The drive wheel of a band saw throws off wet chips. They fall through an opening in the floor of its cover, and this trough catches them. It rides on the saw frame.

Zero is the lower edge of the frame plate's rear face, at the middle one of three M6 holes. The plate leans back 30°. The holes are 68 up its face, at -205, 0 and +205.

- Cover opening: from -165 to about +270, and from the plate to 50 forward. The cover's floor slopes up forward at 30°, and is 38 above zero at 76 forward. Left of -183 it climbs with the cover's cut corner, to 153 above zero at -265. It lifts away with the cover. No finger may pass between floor and trough.
- A spout, 60 x 40 outside, is welded below at -127, 2 forward.
- End plates are welded in.
- At the lowest stroke, a sloping tray lies 25 below zero at -265, and lower to the right.

Load: a few kilograms of chips. 300 a year.

Chips and coolant are light, so 2 mm DC01 sheet is stiff enough. One laser-cut blank with three bends makes front, floor, rear wall and fixing flange, without a seam along the floor.

The flange leans 30° to lie flat on the back of the frame plate, where three screws hold it. The rear wall drops from it 26 behind the plate's edge, and the floor runs 102 forward, well past the opening. Its underside is 15 below zero, 10 above the tray.

The front wall rises to +30. That leaves 7 to 8 mm under the cover's floor: too little for a finger, yet the cover swings up freely.

Left of -183 the cover's corner climbs away. Over a wall at +30 the gap would grow to 123 mm at -265: a hand could reach in, and its fingers through the opening toward the band. So the front wall rises there in a straight line, from +30 at -183 to +145 at -265, and stays 8 mm under the corner.

The end plates are parts of their own. The left one's designer is asked to let it follow the corner 8 mm below it, right back to the leaning flange: its top edge slopes from +145 at the front wall to +76 at 44 behind zero. If it ended at the rear wall, a wedge up to 18 mm wide would stay open beside the flange, enough for a finger. Until that plate is raised, a hand can still reach in at the left end, so the trough must not go into use without it.

The trough is 535 long, from -265 to +270. A hole of 54 x 34 over the spout lets the chips out.

The part in OpenSCAD (millimetres):

```openscad
// Chip trough. Catches what the drive wheel throws off.
// Drawn in the saw's axes: x to the right, y forward, z up. The brief's zero lies at [-795, 97.7, 820].

$fn = 96;
eps = 0.1;

CLEAR_6 = 6.6;
BAND_W = 41;
BAND_T = 1.3;
WHEEL_D = 520;
BAND_R = (WHEEL_D + BAND_T) / 2;
BAND_Y = 165;
TEETH_Z = 893;
BAND_Z = TEETH_Z + BAND_W / 2;
LEAN = 30;
BAND_PLANE = 105;

GUARD_T = 2;
TROUGH_X = [-1060, -525];
TROUGH_Y = [72, 174];
TROUGH_Z = 805;
SPOUT = [-922, 100];
SPOUT_SIZE = [54, 34];
TROUGH_LIP = 850;  // 7 under the cover's floor, so that no finger passes
CORNER_X = -978;  // left of this the cover's corner climbs, and the front wall with it
CORNER_LIP = 965;  // the front wall's top at its left end, 8 under the corner
TROUGH_HOLES = [for (x = [-1000, -795, -590]) [x, -GUARD_T, -240]];

// The frame of the leaning bow: x, w across the band, v up
module bow() {
    translate([0, BAND_Y, BAND_Z])
        rotate([LEAN, 0, 0])
            translate([0, -BAND_PLANE, BAND_R])
                children();
}

// The y and z of a point in the bow's frame
function bow_yz(w, v) = [
    BAND_Y + (w - BAND_PLANE) * cos(LEAN) - (v + BAND_R) * sin(LEAN),
    BAND_Z + (w - BAND_PLANE) * sin(LEAN) + (v + BAND_R) * cos(LEAN)
];

// The unit normal on the left of the leg from a to b
function left(a, b) = let (d = b - a) [-d.y, d.x] / norm(d);

// The arc at corner k of a path, moved gap to the left, for a sheet t thick
function bend(path, k, t, gap) =
    let (
        a = left(path[k - 1], path[k]),
        b = left(path[k], path[k + 1]),
        turn = atan2(cross(a, b), a * b),
        r = turn > 0 ? 2 * t : -t,
        middle = path[k] + (a + b) * r / (1 + a * b),
        start = atan2(a.y, a.x),
        steps = ceil($fn * abs(turn) / 360)
    )
    [for (i = [0 : steps])
        let (q = start + turn * i / steps)
        middle - (r - gap) * [cos(q), sin(q)]];

// The path that runs gap to the left of this one, with its bends
function beside(path, t, gap) =
    let (last = len(path) - 1)
    [
        path[0] + gap * left(path[0], path[1]),
        for (k = [1 : last - 1]) each bend(path, k, t, gap),
        path[last] + gap * left(path[last - 1], path[last])
    ];

// A folded sheet on the left of the path, with an inside radius of one thickness
module folded(path, t, span) {
    face = beside(path, t, 0);
    back = beside(path, t, t);
    translate([span[0], 0, 0])
        rotate([90, 0, 90])
            linear_extrude(height = span[1] - span[0])
                polygon(concat(face, [for (i = [len(back) - 1 : -1 : 0]) back[i]]));
}

top = bow_yz(0, 0);
knee = top[1] - (TROUGH_Y[0] - top[0]) / tan(LEAN);
inside = [
    [TROUGH_Y[1], CORNER_LIP],
    [TROUGH_Y[1], TROUGH_Z + GUARD_T],
    [TROUGH_Y[0], TROUGH_Z + GUARD_T],
    [TROUGH_Y[0], knee],
    bow_yz(0, -228)
];

difference() {
    folded(inside, GUARD_T, TROUGH_X);

    // Above the front wall, whose top follows the cover's floor and corner
    translate([0, TROUGH_Y[1] + GUARD_T + eps, 0])
        rotate([90, 0, 0])
            linear_extrude(height = GUARD_T + 2 * eps)
                polygon([
                    [TROUGH_X[0], CORNER_LIP],
                    [CORNER_X, TROUGH_LIP],
                    [TROUGH_X[1] + eps, TROUGH_LIP],
                    [TROUGH_X[1] + eps, CORNER_LIP + eps],
                    [TROUGH_X[0], CORNER_LIP + eps]
                ]);

    // Screw holes in the leaning flange
    bow()
        for (h = TROUGH_HOLES)
            translate(h - [0, 1, 0])
                rotate([-90, 0, 0])
                    cylinder(d = CLEAR_6, h = 5);

    // Spout opening in the floor
    translate([SPOUT.x - SPOUT_SIZE.x / 2, SPOUT.y - SPOUT_SIZE.y / 2, TROUGH_Z - eps])
        cube([SPOUT_SIZE.x, SPOUT_SIZE.y, GUARD_T + 2 * eps]);
}
```
